- Guides a 6 mm stainless control shaft at each end of an aluminium stem on a dive-camera adapter. The shaft turns and slides 6 mm.
- Seat: 8.6 mm bore, 5.2 mm deep at the inner end. The outer end has the same bore with a 12.2 mm recess, 1 mm deep, for a flange. Four notches in that end face, 2.5 mm wide and 1.1 mm deep, run into the recess and let a blade under the flange's edge.
- End faces work as stops: a retaining clip, 11 mm across, presses on the outer one with 42 N at depth, and a gear hub meets the inner one.
- Side load on the outer one: 253 N with the shaft touching only 4.9 mm of the length, or 275 N over the full length when pulled out.
- Must stay put without glue, yet come out for a change of seals.
- Runs wet in salt water.
- 1,200 a year, two per adapter, one part for both ends.

Acetal slides on stainless when wet, does not corrode and swells little. The side load gives at most 253 / (6 × 4.9) = 8.6 MPa, which it carries easily.

One flanged shape does both jobs: the 5 mm sleeve guides the shaft and the 12 x 1 mm flange is the thrust face. That saves a separate washer at each end. The sleeve is 8.68 mm across, 0.08 over its seat, so it holds by its press fit and can still be levered out by the flange. Pressing closes the bore, so it is made 6.2 mm to end near 6.1 on the 6 mm shaft.

It is turned and reamed from rod, then faced on the flange. A chamfer on the sleeve's end starts it into the seat.

The model, in CadQuery:

```python
"""Bush."""

import cadquery as cq

bush_bore, bush_d, bush_l, flange_d, flange_t = 6.2, 8.68, 5, 12, 1                    # the bore closes to 6.1 in its seat

# The half section of the bush, with its bevels
bush = (
    cq.Workplane("XZ")
    .moveTo(bush_bore / 2, -bush_l)
    .lineTo(bush_d / 2 - 0.3, -bush_l)
    .lineTo(bush_d / 2, -bush_l + 0.3)
    .lineTo(bush_d / 2, 0)
    .lineTo(flange_d / 2 - 0.5, 0)
    .lineTo(flange_d / 2, 0.5)
    .lineTo(flange_d / 2, flange_t)
    .lineTo(bush_bore / 2, flange_t)
    .close()
    .revolve(360, (0, 0, 0), (0, 1, 0))
)

result = bush
```
